The suction motor of a household dust station blows its warm exhaust through slots in the floor of a round plastic cup, and the noise comes out with it. We want a simple insert on that floor that quietens the air and holds back carbon dust from the brushes. The cup is 111.7 mm across at the floor. In its middle stands a collar of 46 mm diameter with a 1 mm fillet at its foot. The slots lie between 30 and 52 mm from the axis, and a 12 mm hole for two leads of 2.3 mm lies at 44 mm. The leads come up through it with the receptacles for their 4.8 mm tabs already on, and these must pass through the insert as well. The motor's underside slopes from 19.5 mm above the floor at its edge to 16 mm beside the collar. It must go in from above before the motor, without tools. Quantity: 100,000 a year.

Air has to pass through it, so I choose open foam, cut from sheet as one flat ring. That covers every slot and needs no frame. Common open foam burns, and the brushes can throw sparks onto it, so I order it in a flame-retardant grade, UL 94 HF-1, which goes out by itself.

The ring is 114 mm across, about 2 mm more than the cup. It holds itself by its own spring, and no air slips past its edge. The inner hole is 48 mm, which clears the fillet at the collar's foot so that the foam lies flat.

It is 8 mm thick. That leaves 8 to 11.5 mm under the motor, where the air can spread over the ring before it goes down. Thicker foam would damp more sound, but it would narrow that space and hold back the cooling air.

Two crossed slits, each 8 mm long, let the two leads through. The receptacles, about 6 mm wide, push through them one at a time, and the foam closes round the leads. An 8 mm hole would be easier to thread, but the leads would fill only 8 of its 50 mm², and through the other 42 mm² noise would escape and air would carry carbon dust past the foam. The slits are knife cuts, which take no foam away; the model shows them 0.2 mm wide. The motor's temperature behind the foam is to be tested.

The part in build123d (millimetres):

```python
"""Exhaust foam, of a flame-retardant grade, UL 94 HF-1."""

import math
from build123d import *

MOTOR = (6, 5)


def polar(r, angle, about=(0, 0)):
    return about[0] + r * math.cos(math.radians(angle)), about[1] + r * math.sin(math.radians(angle))


def disc(d, *centres):
    with BuildSketch() as sketch:
        with Locations(*(centres or [(0, 0)])):
            Circle(d / 2)
    return sketch.sketch


def crossed_slits(long, wide, at):
    """Knife cuts, drawn with a small width; the foam closes round what passes through them."""
    with BuildSketch() as sketch:
        with Locations(at):
            Rectangle(long, wide)
            Rectangle(wide, long)
    return sketch.sketch


MOTOR_LEAD = polar(44, 58, MOTOR)
outline = disc(114) - disc(48) - crossed_slits(8, 0.2, (MOTOR_LEAD[0] - MOTOR[0], MOTOR_LEAD[1] - MOTOR[1]))
thick = 8

with BuildPart() as flat:
    extrude(outline, amount=thick, dir=(0, 0, 1))

result = flat.part
```
